- Closes the underside of a granule feeder where it sticks out behind a press's guard, so that dust stays in and hands stay out.
- Datum: die axis, y back; underside of the feed table, z = 0.
- The table is 190 mm wide and ends at y = 430. Four M8 screws enter it from below at x = ±22 and ±60, y = 415.
- A cover comes down over the feeder from y = 334. Inside it measures 191 mm across and ends at y = 572.5. Its end wall has a slot, 56 mm wide and open at the bottom, to straddle the feed cylinder.
- Hydraulic cylinder, worked by mineral oil: 50 mm tube, underside at z = 39.5. It slides in from behind, its front flange reaching down to z = 33.
- A 17 mm hose leaves downward through z = 0 at x = 64, y = 490. Its nut is 25.4 mm over corners.
- Load: spilt chlorine granules only.
- 60 a year.

With only spilt granules to carry, 1.5 mm sheet is enough. It is laser-cut, bent and welded at the two rear corners. It is 316, for chlorine granules pit 304 once they are damp. 316 stands them better, but keep the tray swept and dry, for in time they pit 316 too.

Oil and chlorine granules can catch fire together, and the tray lies under the cylinder and its hose. The cover hides a weep, so each day switch the press off, take the cover off, sweep the tray and look for oil. If a joint weeps, stop the press, clean out the tray and mend the joint before it runs again. Oily granules can flare up as they are moved: lift them out with a clean, dry metal scoop, never a rag or a vacuum cleaner, and carry them outdoors in an open metal pail.

The daily check only shortens the time that oil and granules can lie together. The tray can't keep them apart, for both drop into it, and the brief sets an oil cylinder. So the lead engineer has to decide, before the press runs on chlorine, whether air should work the feeder instead.

The front part is flat and lies under the table, where the four M8 screws clamp it through 9 mm holes. It needs no fixing of its own.

Behind the table it becomes a tray. The side folds start at y = 430.5, 0.5 mm past the table's end, since granules would fall through a gap of 2 mm, and stand 33 mm high over all. They are 190 mm apart outside, so they fit into the cover with 0.5 mm a side, and the overlap holds dust back without a seal.

The end fold does one job more. The cover's slot is open below the cylinder, and this fold closes it up to z = 31.5, 8 mm under the tube. The cylinder's flange slides in 1.5 mm above it.

The 34 mm hole lets the hose through with its nut on. Left open, it would have a ring 8.5 mm wide round the hose: granules would fall out there, and with the hose pushed aside the gap would be 17 mm, enough for a finger. So a slit rubber grommet, for a 34 mm hole and a 17 mm hose, is put in once the hose is on.

Plain folds would leave the rear corners open by about 3 mm, and granules would fall out there too. So the side folds run on to meet the end fold, and the corners are welded shut. The welds are ground flush outside, so that the cover still fits, and pickled, for heat tint pits first.

The part in FreeCAD (millimetres):

```python
"""Tail floor, of 316 stainless sheet. The four M8 screws hold it under the feed table.

Here z = 0 is the underside of the sheet, 1.5 mm below the brief's datum.
"""

import math

import FreeCAD as App
import Part
from FreeCAD import Vector

BACK = Vector(0, 1, 0)
UP = Vector(0, 0, 1)
SIDES = (-1, 1)

CLEAR = {3: 3.4, 4: 4.5, 5: 5.5, 6: 6.6, 8: 9, 10: 11, 12: 13.5, 16: 17.5}
SKIN = 1.5
GUARD_D = 650
FEED_W = 190
FEED_Y1 = 430
FEED_STROKE = 250
CUT_OFF_Y1 = 2 * FEED_STROKE + 60
BRACKET_T = 30
BRACKET_BOLT_XS = (-60, -22, 22, 60)
TAIL_END_Y = CUT_OFF_Y1 + 14
TAIL_FLOOR_FOLD = 33
TAIL_HOSE_HOLE = 34  # closed round the hose by a slit grommet
TAIL_HOSE_AT = (64, 490)
BACK_PANE_T = 8
TAIL_COVER_Y = GUARD_D / 2 + BACK_PANE_T + 1


def both(size):
    return (-size / 2, size / 2)


def block(xs, ys, zs):
    size = [abs(b - a) for a, b in (xs, ys, zs)]
    return Part.makeBox(*size, Vector(min(xs), min(ys), min(zs)))


def bore(d, starts, way, depth):
    return [Part.makeCylinder(d / 2, depth, start, way) for start in starts]


def flange(at, outward, length, depth, t=SKIN, ears=0):
    """A square fold of inside radius t, rising from a sheet on z = 0; at is the middle of its outer corner."""
    along, outer = outward.cross(UP), 2 * t

    def profile_point(out, up, half):
        return Vector(*at, 0) + outward * out + UP * up - along * half

    def arc_middle(radius, half):
        reach = radius * math.sqrt(0.5)
        return profile_point(reach - outer, outer - reach, half)

    half = length / 2
    a = profile_point(-outer, 0, half)
    b = profile_point(0, outer, half)
    c = profile_point(-t, outer, half)
    d = profile_point(-outer, t, half)
    bend = Part.Wire([
        Part.Arc(a, arc_middle(outer, half), b).toShape(),
        Part.LineSegment(b, c).toShape(),
        Part.Arc(c, arc_middle(outer - t, half), d).toShape(),
        Part.LineSegment(d, a).toShape(),
    ])

    half_wall = length / 2 + ears
    corners = [(-t, outer), (0, outer), (0, depth), (-t, depth), (-t, outer)]
    wall = Part.makePolygon([profile_point(out, up, half_wall) for out, up in corners])

    return [
        Part.Face(bend).extrude(along * (2 * half)),
        Part.Face(wall).extrude(along * (2 * half_wall)),
    ]


BRACKET_HOLES = [Vector(x, FEED_Y1 - BRACKET_T / 2, 0) for x in BRACKET_BOLT_XS]

flat, wall_y, fold_y = FEED_W - 4 * SKIN, TAIL_END_Y - 2 * SKIN, FEED_Y1 + 0.5
end = wall_y - 2 * SKIN

floor = block(both(flat), (TAIL_COVER_Y, end), (0, SKIN))
folds = []
for side in SIDES:
    folds += flange((side * FEED_W / 2, (fold_y + end) / 2), Vector(side, 0, 0), end - fold_y, TAIL_FLOOR_FOLD)
    # The side fold's wall runs on to the end fold, and weld fills the notch below it
    edge = side * FEED_W / 2
    folds.append(block((edge - side * SKIN, edge), (end, wall_y), (2 * SKIN, TAIL_FLOOR_FOLD)))
    folds.append(block((edge - side * 2 * SKIN, edge), (end, wall_y), (0, 2 * SKIN)))
folds += flange((0, wall_y), BACK, flat, TAIL_FLOOR_FOLD, ears=SKIN)

holes = bore(CLEAR[8], BRACKET_HOLES, UP, SKIN)
holes += bore(TAIL_HOSE_HOLE, [Vector(*TAIL_HOSE_AT, 0)], UP, SKIN)

result = floor.multiFuse(folds).removeSplitter().cut(holes)
Part.show(result)
```
